This part holds a soft air bellows above the back of a glove finger. Datum is the bellows' axis, 14.5 mm above a 2 mm stretch neoprene cloth. The clip grips a plain neck, 8.6 mm in diameter and 6 mm long. Folds of 17 mm diameter start at both ends of the neck.

The cloth is finished flat first, and the bellows goes in later from above. A snap-on lid then closes the top. Its legs have their inner faces 6.4 mm from the middle, with hooks reaching in to 5.9 mm; the hooks' upper faces lie 0.95 mm above the axis. A tongue 7.7 mm wide comes down to 2.9 mm at its edges.

When the finger curls, the bellows lifts with up to 12 N (17 N of thrust a side, each tilted by 21°). The cloth must stay free to stretch between clips. Yearly need: 780,000.

At 780,000 a year this is a moulding, and acetal is springy enough for a snap-in seat. The clip is 6 mm long, the whole neck and no more, so the folds stay free and little cloth is held.

The bed is 8.7 mm across and opens upward through a 7.9 mm mouth. The 8.6 mm neck squeezes through and stays put until the lid is on. Outside, each jaw steps from 5.8 to 6.3 mm at 1 mm above the axis, and the lid's hooks catch under that ledge. They overlap by 0.4 mm over 6 mm on both sides, so 12 N makes 2.5 MPa.

The clip is sewn on while empty. A well of 6.2 x 3.8 mm runs from the bed down to a 1.5 mm sole with four 1.2 mm needle holes, like a button. The foot is 11 mm wide for stability.

CAD program (build123d, mm):

```python
"""Clip. Sewn on while it is open and empty; a neck of the bellows then snaps in."""

from build123d import *

AXIS_H = 14.5
CLIP_W, RING_D, LID_D, LID_W = 6, 15.2, 17, 15.4
FOOT_W, FOOT_H, NECK_W = 11, 5.5, 8.4
SOLE, WELL, NEEDLE_D, TACK = 1.5, (6.2, 3.8), 1.2, (3.6, 2.2)  # a seat is sewn on like a four-hole button, down a well in its foot
MOUTH = 7.9
JAW_H = 5
LID_T = 1.3
LID_Z = -0.4
HOOK = 0.4
HOOK_TOP = 1
LID_PLAY = 0.1
ROOT_D = 8.6
DRAFT = 1


def mirrored(half):
    """The corners of an outline from those of its right half."""
    return [*half, *[(-x, z) for x, z in half[::-1]]]


def cradle(diameter, mouth):
    """A round bed that opens upward through a narrower mouth with a lead-in."""
    with BuildSketch() as room:
        Circle(diameter / 2 + LID_PLAY / 2)
        Polygon(*mirrored([(mouth / 2, 0), (mouth / 2, JAW_H - 0.6), (mouth / 2 + 0.3, JAW_H), (mouth / 2 + 0.3, LID_D)]), align=None)
    return room.sketch


def jaws(play=0):
    """The top of a seat, with a notch on each side for a hook of the lid."""
    side = LID_W / 2 - LID_T - LID_PLAY + play
    notch, hook = side - HOOK - LID_PLAY, HOOK_TOP - play / 2
    with BuildSketch() as outline:
        Circle(LID_D / 2 - LID_T - LID_PLAY + play)
        Polygon(*mirrored([(notch, LID_Z - 1), (notch, hook), (side, hook), (side, LID_D if play else JAW_H)]), align=None, mode=Mode.INTERSECT)
    return outline.sketch


def needle_room(tacks):
    """The well in a seat's foot, and the needle holes at those places along its sole."""
    with BuildPart() as room:
        with BuildSketch(Plane.XY.offset(SOLE - AXIS_H)):
            RectangleRounded(*WELL, 0.8)
        extrude(amount=AXIS_H + JAW_H, taper=-DRAFT / 2)
        with Locations(*[(0, y, -AXIS_H) for y in tacks]), GridLocations(TACK[0], 0, 2, 1):
            Cylinder(NEEDLE_D / 2, 2 * SOLE + 0.2)
    return room.part


CLIP_TACKS = [-TACK[1] / 2, TACK[1] / 2]


def seat_blank(neck, mouth):
    """The lower half of a clip; the origin lies on the bellows' axis."""
    with BuildPart() as blank:
        with BuildSketch(Plane.XZ):
            Circle(RING_D / 2)
            with Locations((0, LID_Z - LID_PLAY)):
                Rectangle(LID_D, LID_D, align=(Align.CENTER, Align.MIN), mode=Mode.SUBTRACT)
            add(jaws())
            with Locations((0, -AXIS_H)):
                Polygon(*mirrored([(FOOT_W / 2, 0), (FOOT_W / 2, FOOT_H), (NECK_W / 2, FOOT_H + 1.3), (NECK_W / 2, AXIS_H - 4)]), align=None)
            add(cradle(neck, mouth), mode=Mode.SUBTRACT)
        extrude(amount=CLIP_W / 2, both=True)
    return blank.part


with BuildPart() as clip:
    add(seat_blank(ROOT_D, MOUTH))
    add(needle_room(CLIP_TACKS), mode=Mode.SUBTRACT)

result = clip.part
```
